Inside a sealed gauge's front shell, this part backs three rubber keys and the display glass, guides a battery tray and anchors two side covers. From the base's rim, in mm: the shell is 52.6 round inside with flats 42.4 apart, leaning in 0.6 degrees; key flanges rest at height 8.8 at (−15.2, ±13) and (−20.3, 0), with 3.6 posts reaching a board at 3.3, which is 49.2 round with flats 41.8 apart and has notches 4.6 wide at x ±7, from its −y edge in to y −15.25, for the cover's bosses; the glass lies at 9.3 over a 0.8 foam strip. The shell has 3.4 bosses, ending at 6.0, for 1.6 screws at (−13.4, 0) and (17.4, 0), and 4.4 bosses at (−21, ±8.3) and (18, ±13.4); the base has a ledge 1.0 high inside the shell's wall; a 1.6 x 18 connector stands at (13.3, −10.6); the tray is 22.3 wide, its cell's top at 7.8. 1.6 cover screws pull 20 N each: at −y, x ±7, height 4.7; at +y, x ±13.3, height 5.6. 30,000 a year.

The keys seal only if their flanges stay squeezed, so what lies behind them must not sag. A 1 mm deck alone would be soft there. Three feet, 6 mm wide, stand on the base's ledge, one in the middle and one 42 degrees to each side, near the keys.

It is an ABS moulding. Notches clear the shell's four large bosses, and cups take the two small ones.

- Tubes of 4.2 mm bore guide the key posts.
- Ribs 22.6 mm apart guide the tray, and a walled slot holds the connector upright.
- Four bosses, 4 mm wide and 5.4 deep, take the cover screws in blind holes, so water that follows a thread ends there.
- Each boss has a pad 3.5 mm wide that leans 0.6 degrees with the shell's wall. The screw then clamps cover, wall and boss solid and doesn't bend the deck. Two slides in the mould form the pads.

The model, in CadQuery:

```python
"""Display frame. Screwed into the shell, clear of the board; its feet stand on the base's ledge.

Its origin is the deck's underside, 7.8 above the base's rim. SEAM_Z (that rim) and the other levels count from the case's back, 12.9 below the rim.
"""

from math import atan2, copysign, degrees, hypot, radians, tan
import cadquery as cq

SEAM_Z = 12.9
CORNER_R = 1.5
CASE_SCREWS = [(x, side * y) for x, y in ((-21, 8.3), (18, 13.4)) for side in (-1, 1)]
SPIGOT_H = 1
RIB_DRAFT = 0.6
ROOM_D, ROOM_FLATS, ROOF_Z, PLAY = 52.6, 42.4, 24, 0.15  # inside of the shell
SHELL_BOSS_D = 4.4
LCD_X = 2
LCD_T = 1.8
CUSHION_GAP = 0.5
ZEBRA_X = 13.3
ZEBRA_Y = -10.6
ZEBRA_T = 1.6
ZEBRA_W = 18
ZEBRA_ROOM = 0.2
LCD_Z = ROOF_Z - LCD_T
DECK_Z, DECK_T, RIB_T, FRAME_PLAY = LCD_Z - CUSHION_GAP, 1, 1.1, 0.25  # display frame
RIB_H, BOARD_CLEAR, FRAME_FOOT_W, FRAME_FOOT_ANGLE = 2.8, 0.3, 6, 42  # the outer feet back the ends of the two outer keys' flanges
GATE_FLAT_X = ROOM_D / 2 - 1  # a flat on the deck's rim keeps the gate's stub off the shell
FRAME_SCREWS, FRAME_BOSS_D, CUP_D = [(LCD_X + side * 15.4, 0) for side in (-1, 1)], 3.4, 5.8
KEYS = [(-15.2, 13), (-20.3, 0), (-15.2, -13)]  # units, power, zero
KEY_BORE = 4.2
KEY_TUBE_D = 6.6
PORT_Z = 17.6
PORT_SCREW_X = 7
DOOR_SCREW_D = 1.6
DOOR_PILOT, DOOR_PILOT_L, DOOR_BOSS_W, DOOR_BOSS_L = 1.25, 4.5, 4, 5.4
DOOR_PAD_W = 3.5  # each boss has a pad that bears on the shell's wall, above and below its screw
SOCKET_DROP = 1.4
TRAY_Z = 18.5
TRAY_SCREW_X = 13.3
TRAY_W = 22.3
CELL_TOP, FRAME_Y = DECK_Z - DECK_T, ROOM_FLATS / 2 - FRAME_PLAY
RIB_Z = CELL_TOP - RIB_H
DOOR_BOSSES = [(-FRAME_Y, PORT_Z, PORT_SCREW_X), (FRAME_Y, TRAY_Z, TRAY_SCREW_X)]
BOARD_TOP = PORT_Z - SOCKET_DROP


def hanging(plan, depth):
    """A plan that hangs down from the deck and narrows by its draft."""
    return cq.Workplane("XY").placeSketch(plan).extrude(depth, taper=RIB_DRAFT).mirror("XY")


def door_bosses(y, x):
    """The plan of the two bosses that take a cover's screws."""
    middle = y - copysign(DOOR_BOSS_L / 2, y)
    return (
        cq.Sketch()
        .push([(-x, middle), (x, middle)])
        .rect(DOOR_BOSS_W, DOOR_BOSS_L)
        .reset()
        .face(deck, mode="i")
        .clean()
    )


def door_pad(x, y, z):
    """It leans with the shell's wall, so a screw clamps cover, wall and boss solid; a ramp on the deck's edge leads it in."""
    foot, root = z - DOOR_BOSS_W / 2, FRAME_Y - RIB_T
    face = [(ROOM_FLATS / 2 - (h - SEAM_Z) * tan(radians(RIB_DRAFT)), h) for h in (foot, CELL_TOP)]
    corners = [(root, foot), *face, (FRAME_Y, DECK_Z), (root, DECK_Z)]
    return (
        cq.Workplane("YZ", origin=(x, 0, 0))
        .polyline([(copysign(out, y), h - CELL_TOP) for out, h in corners])
        .close()
        .extrude(DOOR_PAD_W / 2, both=True)
    )


def pilot_pin(x, y, z):
    """The tapered hole that a cover screw cuts its thread in, from the face of its pad."""
    return cq.Solid.makeCone(
        DOOR_PILOT / 2 + 0.02,
        DOOR_PILOT / 2 - 0.03,
        DOOR_PILOT_L,
        cq.Vector(x, y + copysign(FRAME_PLAY, y), z - CELL_TOP),
        cq.Vector(0, -copysign(1, y), 0),
    )


# a circle with two flats, and notches for the shell's four bosses
deck = (
    cq.Sketch()
    .circle(ROOM_D / 2 - FRAME_PLAY)
    .rect(2 * ROOM_D, 2 * FRAME_Y, mode="i")
    .vertices(">Y or <Y")
    .fillet(CORNER_R)
    .reset()
)
for x, y in CASE_SCREWS:
    deck = (
        deck.push([(1.2 * x, 1.2 * y)])
        .slot(0.4 * hypot(x, y), SHELL_BOSS_D + 0.6, degrees(atan2(y, x)), mode="s")
        .reset()
    )
deck = deck.push([(GATE_FLAT_X + 5, 0)]).rect(10, 20, mode="s").reset()

guide_x = (TRAY_W + 2 * PLAY + RIB_T) / 2
ribs = (
    cq.Sketch()
    .push([(-guide_x, 0), (guide_x, 0)])  # guides for the tray
    .rect(RIB_T, 2 * FRAME_Y)
    .reset()
    .push(KEYS)
    .circle(KEY_TUBE_D / 2)
    .reset()
)
for x, y in KEYS:
    length = -x - TRAY_W / 2 - RIB_T
    ribs = ribs.push([(x + length / 2, y)]).rect(length, KEY_BORE + 1).reset()
ribs = ribs.push(FRAME_SCREWS).circle(CUP_D / 2).reset().clean()

feet = (  # one beside each key
    cq.Sketch()
    .parray(ROOM_D / 2, 180 - FRAME_FOOT_ANGLE, 2 * FRAME_FOOT_ANGLE, 3)
    .rect(FRAME_FOOT_W, FRAME_FOOT_W)
    .reset()
    .circle(ROOM_D / 2 - FRAME_PLAY, mode="i")
    .circle(ROOM_D / 2 - FRAME_PLAY - RIB_T, mode="s")
)
wall = (  # round the connector
    cq.Sketch()
    .push([(ZEBRA_X, ZEBRA_Y)])
    .rect(DOOR_BOSS_W, 2 * (FRAME_Y + ZEBRA_Y))
    .reset()
    .face(deck, mode="i")
    .clean()
)

frame = cq.Workplane("XY").placeSketch(deck).extrude(DECK_T)
for plan, z in ((ribs, RIB_Z), (feet, SEAM_Z + SPIGOT_H), (wall, BOARD_TOP + BOARD_CLEAR)):
    frame = frame.union(hanging(plan, CELL_TOP - z))
for y, z, screw_x in DOOR_BOSSES:
    frame = frame.union(hanging(door_bosses(y, screw_x), CELL_TOP - z + DOOR_BOSS_W / 2))
    for x in (-screw_x, screw_x):
        frame = frame.union(door_pad(x, y, z)).cut(pilot_pin(x, y, z))

openings = (
    cq.Workplane("XY", origin=(0, 0, BOARD_TOP - CELL_TOP))
    .moveTo(ZEBRA_X, ZEBRA_Y)
    .rect(ZEBRA_T + 2 * ZEBRA_ROOM, ZEBRA_W + 3 * ZEBRA_ROOM)
    .pushPoints(KEYS)
    .circle(KEY_BORE / 2)
    .extrude(DECK_Z - BOARD_TOP, taper=RIB_DRAFT)
)
frame = frame.cut(openings)

for x, y in FRAME_SCREWS:  # cups for the shell's bosses
    cup = cq.Solid.makeCone(
        FRAME_BOSS_D / 2 + PLAY, FRAME_BOSS_D / 2 + PLAY + 0.05, RIB_H, cq.Vector(x, y, DECK_T - RIB_H)
    )
    frame = frame.cut(cup)
screw_holes = (
    cq.Workplane("XY")
    .pushPoints(FRAME_SCREWS)
    .circle(DOOR_SCREW_D / 2 + 0.1)
    .extrude(RIB_H + DECK_T, both=True)
)
frame = frame.cut(screw_holes)

result = frame
```
